Under a router's vertical slide, one part must hold the dust hood and take the pull of the slide's counterbalance. Coordinates are from the spindle's axis, y towards the rear.

- Slide: a plate's lower edge, 25 thick and 260 wide, centred on y = 122.5, with M6 threads at x = ±40 and ±110.
- Spindle nose: 100 diameter, passes through.
- Two aluminium suction tubes, 100 outside with a 2 wall, stand on top at x = ±130, y = -60 and must open through.
- A dust shroud hangs below, within x = ±185, y = -115 to 85, on M5 screws at (±40, -92) and (±88, 22).
- Two air cylinder rods with M10 ends, at x = ±172, y = 168, pull up with 250 N each.
- It rides up and down with the slide, past parts that stand still: behind, the lower housing of the slide's screw, from y = 140 back and within x = ±66, and the rails at x = ±95, from y = 178 back; in front, the tool changer's posts, which reach back to y = -122. 60 a year.

Everything here meets in one level plane, so one flat plate does all of it: 8 mm 6061, laser-cut, then drilled and tapped. Aluminium keeps the slide light and lets the suction tubes be welded on.

The front part is 380 wide and covers the shroud. Its front edge, at y = -117, passes the changer's posts with 5 to spare. Two ears run back to y = 184 to reach the cylinder rods, and between them the plate stops at y = 135, flush with the back of the slide's plate and 5 clear of the screw's housing. Where an ear leaves the plate it is 50 wide, so the rod's pull gives 250 x 33 / (50 x 8² / 6) = 15 MPa.

The nose gets a 104 hole, 2 clear all round. The suction openings are 96, the tubes' own bore, so no step catches chips, and at least 7 of plate is left outside each tube for the weld. The shroud's M5 threads are cut in the 8 mm.

The model, in build123d:

```python
"""Hood plate."""

from types import SimpleNamespace as Sizes
from build123d import *

UP = Vector(0, 0, 1)
ORIGIN = (0, 0, 0)


def pair(half, middle=0):
    return (middle - half, middle + half)


def grid(xs, ys, zs=0):
    """All points with these coordinates; each is a number or a tuple."""
    xs, ys, zs = (v if isinstance(v, tuple) else (v,) for v in (xs, ys, zs))
    return [(x, y, z) for x in xs for y in ys for z in zs]


CLEAR = {3: 3.4, 4: 4.5, 5: 5.5, 6: 6.6, 8: 9, 10: 11, 12: 13.5, 16: 17.5}
RAIL_25 = Sizes(wide=23, high=22, pitch=60, screw=6, sink=9, top=40, block=(48, 84), steel=58, under=5.5, holes=35, tap=9)
SCREW_25 = Sizes(d=25, nut=(40, 50), flange=(62, 10), flats=48, circle=51, nut_screw=6, journal=17, end=14,
                 inner_ring=24.4, bearing=(40, 24), locknut=(28, 12), pitch=1, throat=34,
                 foot=32, crown=28, wide=132, thick=50, bolt=8, bolts=(pair(55), pair(14, 25)), sink=9,
                 cap=(54, 58, 6), cap_screw=5, cap_holes=(pair(19), pair(21)))
CARRIAGE_Y = 200
Z_SPACER = (50, 25, 290)
Z_PLATE = (260, 25)
Z_PLATE_Y = CARRIAGE_Y - RAIL_25.top - Z_SPACER[1] - Z_PLATE[1]
Z_SCREW_Y = CARRIAGE_Y - SCREW_25.foot
BALANCE_X = 172
NOSE = 100
HOOD = 8
HOOD_SCREWS = (-110, -40, 40, 110)
SHROUD_SCREWS = grid(pair(40), -92) + grid(pair(88), 22)
DUCT_X = 130
DUCT_Y = -60
DUCT_LEG = (100, 2)
STAND = (Align.CENTER, Align.CENTER, Align.MIN)


def at(point, z=UP, x=None):
    return Plane(origin=point, x_dir=x, z_dir=z).location


def bosses(d, points, way, length, mode=Mode.ADD):
    with Locations(*[at(p, way) for p in points]):
        Cylinder(d / 2, length, align=STAND, mode=mode)


def holes(d, points, way, depth):
    bosses(d, points, way, depth, Mode.SUBTRACT)


def outline(corners, radius=0):
    with BuildSketch() as sketch:
        Polygon(*corners, align=None)
        if radius:
            fillet(sketch.vertices(), radius)
    return sketch.sketch


def mirrored(corners):
    return corners + [(-x, y) for x, y in reversed(corners)]


back = Z_PLATE_Y + Z_PLATE[1]
corners = mirrored([(165, -117), (190, -92), (190, Z_SCREW_Y + 16), (154, Z_SCREW_Y + 16), (140, back)])
with BuildPart() as piece:
    extrude(outline(corners, 6), HOOD)
    holes(NOSE + 4, [ORIGIN], UP, HOOD)
    holes(DUCT_LEG[0] - 2 * DUCT_LEG[1], grid(pair(DUCT_X), DUCT_Y), UP, HOOD)
    holes(CLEAR[6], grid(HOOD_SCREWS, back - Z_PLATE[1] / 2), UP, HOOD)
    holes(CLEAR[10], grid(pair(BALANCE_X), Z_SCREW_Y), UP, HOOD)
    holes(5, SHROUD_SCREWS, UP, HOOD)

result = piece.part
```
